The shoulder of our painting robot is a housing, 225 mm wide. One side carries the arm's joint, the top has a large window under a cover on foam, and your piece closes the other side.

It lies against the edge of a 5 mm aluminium sheet that wraps round the housing. Seen from the side, with the joint's axis as zero, that sheet's outer face runs like this: a flat floor 107 mm below zero; a round nose of 107 mm radius about zero; a 182 mm straight top that slopes down at 18° toward the tail; a tail arc of 115 mm radius about a point 170.6 mm back and 63.8 mm down; and an upright back 285.6 mm behind zero, which meets the floor in a square corner.

The arm's weight twists the housing along its length with up to 250 N m. Where the straight top ends, it is only 152 mm high. A 10 mm frame under the window's edge and a 10 mm rib across the floor stiffen it, and both are welded to your piece's inner face. The housing holds purge air, in solvent mist. Quantity: 150 a year, one each.

The window in the top already costs the housing stiffness against twist, so this side has no opening.

The twist causes little stress. With the top open, the two sides take most of it as a pair of opposite forces, 250 N m / 0.22 m = 1.1 kN each. In a 5 mm plate 152 mm high that is 1.5 MPa of shear. I choose 5 mm to match the wrap, so that both melt evenly in the corner weld and the large flat face stays stiff.

The plate is laser cut from 5052-H32, which welds to the wrap and needs no forming here. Its outline follows the wrap's outer face exactly, some 393 mm long and 214 mm high. It covers the wrap's edge instead of sitting inside it. The seam then runs along the outer corner, where it can be reached all round and dressed flush before painting.

The part in CadQuery (millimetres):

```python
"""Shoulder near side.

z is up and x points toward the nose. The joint's axis, the brief's zero, runs along y at x = 168, z = 520; the plate's outer face is at y = -168.
"""

import math
import cadquery as cq

J2_ALONG, J2_ACROSS = 520, 168
NOSE_R, TAIL_R, SLOPE, SLOPE_LENGTH, WALL = 107, 115, 18, 182, 5
SHOULDER_NEAR = -168
SHOULDER_FLOOR = J2_ALONG - NOSE_R
TAIL_X = J2_ACROSS - SLOPE_LENGTH * math.cos(math.radians(SLOPE)) + (TAIL_R - NOSE_R) * math.sin(math.radians(SLOPE))
TAIL_Z = J2_ALONG - SLOPE_LENGTH * math.sin(math.radians(SLOPE)) - (TAIL_R - NOSE_R) * math.cos(math.radians(SLOPE))


def on_arc(x, z, radius, angle):
    """The point at an angle from +x on a circle about (x, z)."""
    return x + radius * math.cos(math.radians(angle)), z + radius * math.sin(math.radians(angle))


result = (
    cq.Workplane("XZ", origin=(0, SHOULDER_NEAR, 0))
    .moveTo(TAIL_X - TAIL_R, SHOULDER_FLOOR)
    .lineTo(J2_ACROSS, SHOULDER_FLOOR)
    .threePointArc(on_arc(J2_ACROSS, J2_ALONG, NOSE_R, SLOPE / 2), on_arc(J2_ACROSS, J2_ALONG, NOSE_R, 90 + SLOPE))
    .lineTo(*on_arc(TAIL_X, TAIL_Z, TAIL_R, 90 + SLOPE))
    .threePointArc(on_arc(TAIL_X, TAIL_Z, TAIL_R, 135 + SLOPE / 2), (TAIL_X - TAIL_R, TAIL_Z))
    .close()
    .extrude(-WALL)
)
```
